Job: hold an ATX power supply against the inside of a server's back wall. All positions are from the middle of the supply's rear face, x to the right seen from the front.

The supply's face is 86 x 150. Its 6-32 screws go in from outside at (-37, 69), (27, 69), (37, -45) and (-37, -69). Its mains socket, switch and air outlet fill most of the face and must stay open. It weighs 1.6 kg, but its far end stands on the floor, so about 8 N hangs here.

The back wall has an opening 87 wide from its bottom edge up to z 76.5. M3 countersunk screws come through the wall at (48, 81), (-42.5, 81), (48, -56.5) and (-48, -56.5). Two spare 4 mm holes go through wall and plate at (48, 55) and (-49, 55).

Keep within x -52.5, where a fan may stand, and x 52.8, where the wall starts to bend; the floor is at z -76.8. Dry indoor air, 3,000 plates a year.

With only 8 N to carry, a flat plate of 1.0 mm galvanised steel is enough. It is punched and tapped on a turret and needs no bend. At 104.6 x 164 mm it overlaps the wall's opening at both sides and above, and stays clear of the fan and of the wall's bend.

The window is 81 x 135 mm, so it frees more than 80 % of the face and still gives the supply a 2.5 mm rim to bear on at each side. Two of the supply's screws fall inside that outline. The plate reaches in to them, with a lug at (37, -45) and a filled corner at (-37, -69). The supply's holes are 4 mm for 3.5 mm screws, which takes up tolerance between supply and wall.

The wall's M3 screws need more thread than 1 mm of sheet gives. Drawn collars on the inner side double it to 2 mm. The window's corners have a radius of 2.5 mm. Two further 4 mm holes lie near the side edges.

CAD program (OpenSCAD, mm):

```openscad
/*
Supply plate.

The origin is the case's: x from its middle, y from its front to the rear, z up from its underside.
The brief's datum, the middle of the supply's rear face, lies at (159, 442.8, 78).
*/

$fn = 96;
eps = 0.01;

D = 446;
T = 1.2;
TI = 1.0;
BACK = D - T;
PSU_X = 159;
PSU_Z = 78;
PSU_HOLES = [for (p = [[-37, 69], [27, 69], [37, -45], [-37, -69]]) [PSU_X + p[0], PSU_Z + p[1]]];
PLATE_SCREWS = [[207, 159], [116.5, 159], [207, 21.5], [111, 21.5]];
PLATE_SPARES = [for (x = [207, 110]) [x, 133]];

x = 40.5;
lug = 32;
low = 6.5;
high = 141.5;
z = PSU_HOLES[2][1];
fillet = 2.5;

// A sketch in x and z that faces the front, h thick from y towards the front.
module front(y, h) {
    translate([0, y, 0])
        rotate([90, 0, 0])
            linear_extrude(height = h)
                children();
}

module circles(points, r) {
    for (p = points)
        translate(p)
            circle(r = r);
}

// with lugs for two of the supply's screws
module window() {
    translate([PSU_X, 0])
        // rounds the inner and the outer corners
        offset(r = fillet)
            offset(r = -2 * fillet)
                offset(delta = fillet)
                    polygon([
                        [-x, 14], [-lug, 14], [-lug, low], [x, low],
                        [x, z - 5], [lug, z - 5], [lug, z + 5], [x, z + 5],
                        [x, high], [-x, high]
                    ]);
}

// drawn and tapped collars
module collars() {
    front(BACK - 2 * TI + eps, TI + eps)
        circles(PLATE_SCREWS, (3 + TI) / 2);
}

module taps() {
    front(BACK - TI + eps, 2 * TI + 2 * eps)
        circles(PLATE_SCREWS, 3 / 2);
}

module plate() {
    difference() {
        union() {
            front(BACK - TI, TI)
                difference() {
                    translate([PSU_X, (1.5 + 165.5) / 2])
                        square([104.6, 165.5 - 1.5], center = true);
                    circles(concat(PSU_HOLES, PLATE_SPARES), 2);
                    window();
                }
            collars();
        }
        taps();
    }
}

plate();
```
